- The part fills a drone's starboard wing from its middle ribs to the tip, and keeps the 0.8 mm ASA skins from buckling in flight and in hot sun.
- Datum: x outboard from the centre line, y aft from the nose, z up from the chord plane; mm.
- End neighbours: a rib up to x = 783, and the tip's spigot from x = 1,586.
- Skin outside: at x = 783, y 770 to 1,079, 26 above and 10.7 below; at x = 1,600, y 883 to 1,109, 18 above and 8 below.
- Spar: 18 diameter, z 5, y = 926 + 0.0366 (x − 540). Leads run 23 to 38 ahead of its axis, up to z 9.5.
- Aileron spar: front face from (870, 1,008) to (1,586, 1,034).
- Hinge rib: x 860 to 869.5, from y 925.7 aft.
- Servo and its frame: 64 × 82 round (963, 893), entering from below, up to z 3.
- It is lowered over the spar. 120 a year; low mass matters most here.

Over 800 mm there is no other rib from skin to skin ahead of the spar, so the core itself has to hold the wing's shape. I mould it in rigid foam to the inside of both skins and bond it to them and to the spar.

Everything it must clear is reached from below: an 18.2 mm groove for the spar, an 18 mm channel for leads, and a servo bay 88 mm wide with its roof at z 7. A 10.1 mm slot straddles the hinge rib. The rear edge stops 0.3 mm short of the aileron spar.

Elsewhere, tapered pockets from below save mass. They stop about 4 mm under the upper skin and leave 4 mm webs. None is cut round the servo, where the bay has already taken much of the foam.

Draft of 1.5° lets the core leave the mould vertically. The two end walls of the servo bay have it too: they are about 17 mm high, and upright they would drag on the tool. Each leans outward from the bay's roof, which lengthens the bay by 0.4 mm at each end where it meets the lower skin.

The model, in CadQuery:

```python
"""Starboard outer core. It is built as the port one and mirrored: x is to port here, so the finished core lies at negative x."""

import math
import cadquery as cq

SLIP = 0.1
BOND = 0.08
WING_SKIN = 0.8
PLY = 3
PANEL = [(370, 713, 1064, 30, 12), (1600, 883, 1109, 18, 8)]
JOINT_X = PANEL[0][0]
TIP_X = PANEL[1][0]
SWEEP = math.degrees(math.atan((PANEL[1][2] - PANEL[0][2]) / (TIP_X - JOINT_X)))   # of trailing edge, hinge and spar
SPAR = (18, 15)
SPAR_AT = (540, 926, 5)
WAY_AHEAD = 33
RIB_X = (775.4, 778.4, 781.5)
SPIGOT = 14
HINGE_RIB_X, CORE_GAP, CORE_DRAFT = (860, 869.5), 0.3, 1.5
CORE_ROOF, CORE_WEB, CORE_PITCH = 4, 4, 31                # lanes lighten the foam cores from below; their pitch is this at most
AILERON = (727, 8, 7.6, 62, 3)
AILERON_X = 872
AILERON_HORN = 102
FLAP_GAP = 1
AILERON_LINK = 138
SERVO_DROP = 5
COVER = (54, 72)
COVER_AT = (-16, 7.5)


def row_at(x):
    """The row of the outer panel at any station."""
    t = (x - JOINT_X) / (TIP_X - JOINT_X)
    return [a + (b - a) * t for a, b in zip(*PANEL)]


EDGE = 0.7                        # half the thickness of a trailing edge
FOIL_STATIONS = [(k / 14) ** 2 for k in range(15)]


def foil_height(u, high):
    """NACA four-digit thickness form at the chord fraction u."""
    return high * 10 * (0.2969 * math.sqrt(u) - 0.126 * u - 0.3516 * u ** 2 + 0.2843 * u ** 3 - 0.1036 * u ** 4) + EDGE * u


def foil_edge(lead, trail, high, side, inset=0, sweep=0):
    """The upper (1) or lower (-1) side of a section in the YZ plane, from its leading edge aft, inset under the skin."""
    chord, nose, end = trail - lead, inset * math.hypot(1, sweep), 1
    for k in range(2, 20):
        end = min(end + math.copysign(0.5 ** k, foil_height(end, high) - inset - EDGE / 2), 1)
    points = [cq.Vector(0, lead + nose, 0)]
    for u in FOIL_STATIONS[1:]:
        y = lead + nose + (chord * end - nose) * u
        v = (y - lead) / chord
        slope = (foil_height(v + 1e-4, high) - foil_height(v - 1e-4, high)) / (2e-4 * chord)
        points.append(cq.Vector(0, y, side * (foil_height(v, high) - inset * math.hypot(1, slope * math.hypot(1, sweep)))))
    points[1] = cq.Vector(0, points[1].y, side * max(side * points[1].z, 0.4 * side * points[2].z))
    return cq.Edge.makeSpline(points, parameters=[float(k) for k in range(len(points))])


def foil(lead, trail, up, down, inset=0, sweep=0, side=0, past=0):
    """A whole section, or its upper or lower half closed on the chord plane or past it."""
    upper, lower = foil_edge(lead, trail, up, 1, inset, sweep), foil_edge(lead, trail, down, -1, inset, sweep)
    if not side:
        return cq.Wire.assembleEdges([upper, cq.Edge.makeLine(upper.endPoint(), lower.endPoint()), lower])
    edge = upper if side > 0 else lower
    a, b = edge.startPoint(), edge.endPoint()
    corners = [b, cq.Vector(0, b.y + past / 10, -side * past), *([cq.Vector(0, a.y - past / 10, -side * past)] if past else []), a]
    return cq.Wire.assembleEdges([edge, *(cq.Edge.makeLine(p, q) for p, q in zip(corners, corners[1:]))])


def wing_section(x, inset=0, side=0, past=0):
    row = row_at(x)
    return foil(*row[1:], inset, row_at(x + 1)[1] - row[1], side, past).moved(cq.Location((x, 0, 0)))


def panel(start, end, inset=0, side=0, past=0):
    """The port outer wing between two stations."""
    return cq.Workplane(obj=cq.Solid.makeLoft([wing_section(x, inset, side, past) for x in (start, end)], True))


def spar_y(x):
    return SPAR_AT[1] + (x - SPAR_AT[0]) * math.tan(math.radians(SWEEP))


def hinge_y(x):
    return row_at(x)[2] - AILERON[3]


AILERON_HINGE = cq.Location((AILERON_X, hinge_y(AILERON_X), AILERON[4]), (0, 0, 1), SWEEP)
AILERON_SERVO = AILERON_HINGE * cq.Location((AILERON_HORN, -AILERON_LINK, -SERVO_DROP))


def cove_y(x):
    """The front face of the spar that closes the wing ahead of the aileron."""
    return hinge_y(x) - AILERON[1] - FLAP_GAP - PLY


HINGE_RIB_Y = spar_y(HINGE_RIB_X[0]) - SPAR[0] / 2 - 3


def channel(a, b, width, top, crown):
    """A drafted groove in a core's underside from a to b; crown is the radius of its upper corners."""
    run, r, flare = cq.Vector(*b) - cq.Vector(*a), width / 2, 40 * math.tan(math.radians(CORE_DRAFT))
    base, flat, bend = top - crown, r - crown, crown * math.sqrt(0.5)
    groove = (
        cq.Workplane(cq.Plane(origin=(*a, 0), xDir=(-run.y, run.x, 0), normal=run.toTuple()))
        .moveTo(-r - flare, base - 40)
        .lineTo(-r, base)
    )
    if crown < r:
        groove = (
            groove.threePointArc((-flat - bend, base + bend), (-flat, top))
            .lineTo(flat, top)
            .threePointArc((flat + bend, base + bend), (r, base))
        )
    else:
        groove = groove.threePointArc((0, top), (r, base))
    return groove.lineTo(r + flare, base - 40).close().extrude(run.Length)


CORE_SPAN = (RIB_X[2] + PLY / 2 + CORE_GAP, TIP_X - SPIGOT - CORE_GAP)


def core_tail(x):
    return cove_y(x) - CORE_GAP


def core_lanes():
    """Pockets ahead of the tubes and behind them; they leave a roof under the upper skin and webs down to the lower one."""
    def fields(x):
        ahead = spar_y(x) - WAY_AHEAD - 7
        behind = spar_y(x) + SPAR[0] / 2
        return (row_at(x)[1] + 10, ahead - CORE_WEB), (behind + CORE_WEB, core_tail(x) - CORE_WEB)

    (start, end), servo_x = CORE_SPAN, AILERON_SERVO.toTuple()[0][0]
    bays = [(start, HINGE_RIB_X[0]), (servo_x + 20, (servo_x + end) / 2), ((servo_x + end) / 2 - CORE_WEB, end)]
    lanes = cq.Workplane("XY", origin=(0, 0, -15))
    for x0, x1 in ((a + CORE_WEB + 1, b - CORE_WEB - 1) for a, b in bays):
        for inner, outer in zip(fields(x0), fields(x1)):
            count = math.ceil((inner[1] - inner[0]) / CORE_PITCH)
            for k in range(count):
                (a0, b0), (a1, b1) = ([y0 + (y1 - y0) * (k + side) / count + (0.5 - side) * CORE_WEB for side in (0, 1)] for y0, y1 in (inner, outer))
                lanes = lanes.polyline([(x0, a0), (x1, a1), (x1, b1), (x0, b0)]).close()
    return lanes.extrude(45, taper=CORE_DRAFT).intersect(panel(start, end, WING_SKIN + CORE_ROOF, 1, 20))


def core_channels():
    """The room that a core leaves for tubes, leads and the servo."""
    ends = (CORE_SPAN[0] - 5, CORE_SPAN[1] + 5)
    bay_x, bay_y, _ = (AILERON_SERVO * cq.Location((*COVER_AT, 0))).toTuple()[0]

    def for_tube(size, z):
        r = size[0] / 2 + SLIP
        return channel(*((x, spar_y(x)) for x in ends), 2 * r, z + r, r)

    def for_leads(width, top):
        return channel(*((x, spar_y(x) - WAY_AHEAD + 2) for x in ends), width, top, 4)

    def for_servo(top):
        """The servo's bay; its end walls lean outward from the roof, so that they have draft too."""
        x0, x1, lean = bay_x - COVER[0] / 2 - 22, bay_x + COVER[0] / 2 + 8, 40 * math.tan(math.radians(CORE_DRAFT))
        walls = (
            cq.Workplane("XZ", origin=(0, bay_y, 0))
            .polyline([(x0 + lean, top + 40), (x0 - lean, top - 40), (x1 + lean, top - 40), (x1 - lean, top + 40)])
            .close()
            .extrude(COVER[1], both=True)
        )
        return channel((x0 - 2 * lean, bay_y), (x1 + 2 * lean, bay_y), COVER[1] + 16, top, 4).intersect(walls)

    return [for_tube(SPAR, SPAR_AT[2]), for_leads(18, 10.5), for_servo(7)]


def wing_core():
    """Rigid foam between two ribs, bonded to both skins and across their seam: the upper skin then buckles at about 20 MPa, where 3.8 g and 30 K of sun give 12"""
    x0, x1 = CORE_SPAN
    rib0, rib1, rib_y = HINGE_RIB_X[0] - CORE_GAP, HINGE_RIB_X[1] + CORE_GAP, HINGE_RIB_Y - CORE_GAP
    front, tail = [(x0, 600), (x1, 600)], [(x1, core_tail(x1)), (x0, core_tail(x0))]
    notch = [(rib1, core_tail(rib1)), (rib1, rib_y), (rib0, rib_y), (rib0, core_tail(rib0))]

    # the hinge rib's notch has rounded corners above the chord plane and sharp ones below it
    upper = cq.Workplane("XY").polyline([*front, tail[0], *notch, tail[1]]).close().extrude(40, taper=CORE_DRAFT)
    spread = 2 * 40 * math.tan(math.radians(CORE_DRAFT))
    lower_notch = (
        cq.Workplane("XY", origin=((rib0 + rib1) / 2, rib_y + 100, 0))
        .rect(rib1 - rib0, 200)
        .workplane(offset=-40)
        .rect(rib1 - rib0 + spread, 200 + spread)
        .loft(ruled=True)
    )
    lower = cq.Workplane("XY").polyline([*front, *tail]).close().extrude(-40, taper=CORE_DRAFT).cut(lower_notch)

    core = upper.union(lower).intersect(panel(x0 - 2, x1 + 2, WING_SKIN + BOND))
    for room in [*core_channels(), core_lanes()]:
        core = core.cut(room)
    return core


result = wing_core().mirror("YZ")
```
